Wing rib for a drone, standing fore and aft at x 435 from the aircraft's middle. There is one in each wing, so 400 a year. Coordinates in mm: y aft, z up.

- Skins: chord 292 from y -6 to 286, leading edge at z 157, 12.5% thick, 4% camber, 2.3° nose up; each skin is 0.7 thick.
- A carbon sleeve, 28 outside, runs along the span at y 97, z 163. A spar at y 80 looks after the front of the wing here.
- Foam stringers, 3 thick and as deep as the wing, at y 119, 146, 173, 199, 227 and 255. They are lowered in from above after you.
- Power leads, 6 thick, pass at y 137 and 160, with thinner ones beside them.

The air load on your share of skin is about 8 N at 3 g. You hold the skins' shape and pass that load to the sleeve.

With 8 N to carry, shape and access matter more than strength. I cut the rib by laser from 3 mm plywood; being flat, the same piece fits both wings.

- It begins at y 104 and its front edge is hollowed to a 28.2 mm circle, so that it sits against the back of the sleeve and is bonded there. The spar already holds the wing's shape further forward.
- It ends 12 mm ahead of the trailing edge, where the wing gets too thin for a useful rib.
- Top and bottom stay 0.15 mm off the skins for adhesive.
- Six slots, 3.2 mm wide and open at the top, take the stringers in half laps. They are 10 mm deep, or half the rib's height where it is lower than 20 mm, so neither piece is cut through.
- Three windows, 16 mm wide, lie between the first four stringers and take the leads. They keep 5 mm to each skin and more than 3 mm to each slot.

The part in FreeCAD (millimetres):

```python
"""Bay rib."""

import FreeCAD as App
import Part
from FreeCAD import Vector
from math import radians, tan

PLY = 3  # birch plywood of frames and ribs
BOND = 0.1  # line of adhesive between flat faces: epoxy on wood and carbon, methacrylate on ASA
SKIN_BOND = 0.15  # and on a formed skin
SHELL_BOND = 0.18  # and between the trimmed edges of two shells
NOSE_STRIP = (9, 1)
SPAN = 2800
ROOT_X, ROOT_Z, ROOT_CHORD = 90, 153, 288  # Z at the leading edge
DIHEDRAL, NOSE_SWEEP, TAIL_SWEEP = 0.7, -1, -2.1
TAPER_X = (330, 450)  # the trailing edge turns into its sweep between these
INCIDENCE, WING_THICK, WING_CAMBER = 2.3, 0.125, 0.04
RAKE_X, RAKE_POWER = 820, 2.7  # where the leading edge starts to curve aft, and how late it bends
UPSWEEP_X, UPSWEEP_POWER = 1030, 3
TIP_Y, TIP_Z, TIP_CHORD = 240, 227, 13
WING_SKIN = 0.7
STRINGER, STRINGER_LAP = 3, 10
STRINGER_Y = (119, 146, 173, 199, 227, 255)
LANE, LANE_RIM = 16, 5  # window in a rib between two stringers, and what it leaves to the skins
JOINER_Y = 97
JOINER_Z = 163
SLEEVE_D = 28
BOOM_Z = 121


def patch(xs, ys, radius=0.0):
    """A rectangle between two values of each coordinate."""
    (left, right), (low, high) = wider(xs, -radius), wider(ys, -radius)
    face = Part.makePlane(right - left, high - low, Vector(left, low, 0))
    return face.makeOffset2D(radius) if radius else face


def about(middle, size):
    return middle - size / 2, middle + size / 2


def wider(limits, by):
    return limits[0] - by, limits[1] + by


def flat_piece(sketch, thickness):
    """Sheet that lies evenly about Z = 0."""
    upper = sketch.extrude(Vector(0, 0, thickness / 2))
    lower = sketch.extrude(Vector(0, 0, -thickness / 2))
    return upper.fuse(lower).removeSplitter()


def half_thickness(u):
    """NACA four-digit thickness at the share u of the chord, for a section one unit thick."""
    return 5 * (0.2969 * u**0.5 - 0.126 * u - 0.3516 * u**2 + 0.2843 * u**3 - 0.1036 * u**4)


def wing_edges(x):
    """Leading edge Y, trailing edge Y and leading edge Z of the wing at x."""
    def straight(at):
        run, blend = at - ROOT_X, TAPER_X[1] - TAPER_X[0]
        taper = min(max(at - TAPER_X[0], 0), blend) ** 2 / (2 * blend) + max(at - TAPER_X[1], 0)
        return run * tan(radians(NOSE_SWEEP)), ROOT_CHORD + taper * tan(radians(TAIL_SWEEP)), ROOT_Z + run * tan(radians(DIHEDRAL))

    (nose, tail, z), tip = straight(x), straight(SPAN / 2)
    rake = max(0, (x - RAKE_X) / (SPAN / 2 - RAKE_X)) ** RAKE_POWER
    rise = max(0, (x - UPSWEEP_X) / (SPAN / 2 - UPSWEEP_X)) ** UPSWEEP_POWER
    return nose + (TIP_Y - tip[0]) * rake, tail + (TIP_Y + TIP_CHORD - tip[1]) * rise, z + (TIP_Z - tip[2]) * rise


def wing_point(x, u, side):
    """A point on the inside of the wing's upper (1) or lower (-1) skin."""
    nose, tail, z = wing_edges(x)
    chord = tail - nose - WING_SKIN
    camber = WING_CAMBER * 5.2 * u * (1 - u) * (1 - 0.5 * u)
    return Vector(x, nose + WING_SKIN + u * chord, z + side * SHELL_BOND / 2 + chord * (camber + side * WING_THICK * half_thickness(u) - u * tan(radians(INCIDENCE))))


def curve(points):
    spline = Part.BSplineCurve()
    spline.interpolate(Points=points, Parameters=[float(k) for k in range(len(points))])
    return spline.toShape()


def closed(first, second):
    """The wire round two curves that run the same way."""
    return Part.Wire([curve(first), Part.makeLine(first[-1], second[-1]), curve(second[::-1]), Part.makeLine(second[0], first[0])])


def skin_z(x, y, side):
    nose, tail = wing_point(x, 0, side).y, wing_point(x, 1, side).y
    return wing_point(x, min(max((y - nose) / (tail - nose), 0), 1), side).z


def middle_z(x, y):
    return (skin_z(x, y, 1) + skin_z(x, y, -1)) / 2


def bond_z(x, y, side):
    """Where a rib ends, a bond line short of the skin."""
    return skin_z(x, y, side) - side * SKIN_BOND


WING_HEIGHTS = (BOOM_Z, 2 * ROOT_Z)
LANES = [(a + b) / 2 for a, b in zip(STRINGER_Y, STRINGER_Y[1:])]


def rib_blank(x, thick, end, start=NOSE_STRIP[0] + 0.5):
    """The outline that fits between the skins on both faces of a rib, from start behind the nose; its X is the aircraft's Y, its Y the aircraft's Z."""
    faces = about(x, thick)
    nose = max(wing_point(at, 0, 1).y for at in faces) + start

    def height(y, side):
        return side * min(side * bond_z(at, y - ahead, side) for at in faces for ahead in (0, SKIN_BOND))

    shares = [k / 16 for k in range(17)]
    ys = [nose + (end - nose) * share * (0.85 * share + 0.15) for share in shares]
    upper, lower = ([Vector(y, height(y, side), 0) for y in ys] for side in (1, -1))
    return Part.Face(closed(upper, lower))


def lap_z(x, y):
    """Where a stringer's notch meets a rib's slot."""
    return max(skin_z(x, y, 1) - STRINGER_LAP, middle_z(x, y))


def stringer_slots(x):
    return [patch(about(y, STRINGER + 2 * BOND), (lap_z(x, y) - BOND, WING_HEIGHTS[1])) for y in STRINGER_Y]


def lane_windows(x, lanes):
    """Windows between the stringers, which take the leads."""
    windows = []
    for y in lanes:
        low, high = (side * min(side * skin_z(x, at, side) for at in about(y, LANE)) for side in (-1, 1))
        windows.append(patch(about(y, LANE), wider((low, high), -LANE_RIM), 3))
    return windows


x = 435
nose, tail, _ = wing_edges(x)
rib = rib_blank(x, PLY, tail - 12)
# it starts behind the sleeve, and sits on it
front = patch((0, JOINER_Y + SLEEVE_D / 4), WING_HEIGHTS)
sleeve = Part.Face(Part.Wire(Part.makeCircle(SLEEVE_D / 2 + BOND, Vector(JOINER_Y, JOINER_Z, 0))))
for tool in [*stringer_slots(x), *lane_windows(x, LANES[:3]), front, sleeve]:
    rib = rib.cut(tool)

result = flat_piece(rib, PLY)
Part.show(result)
```
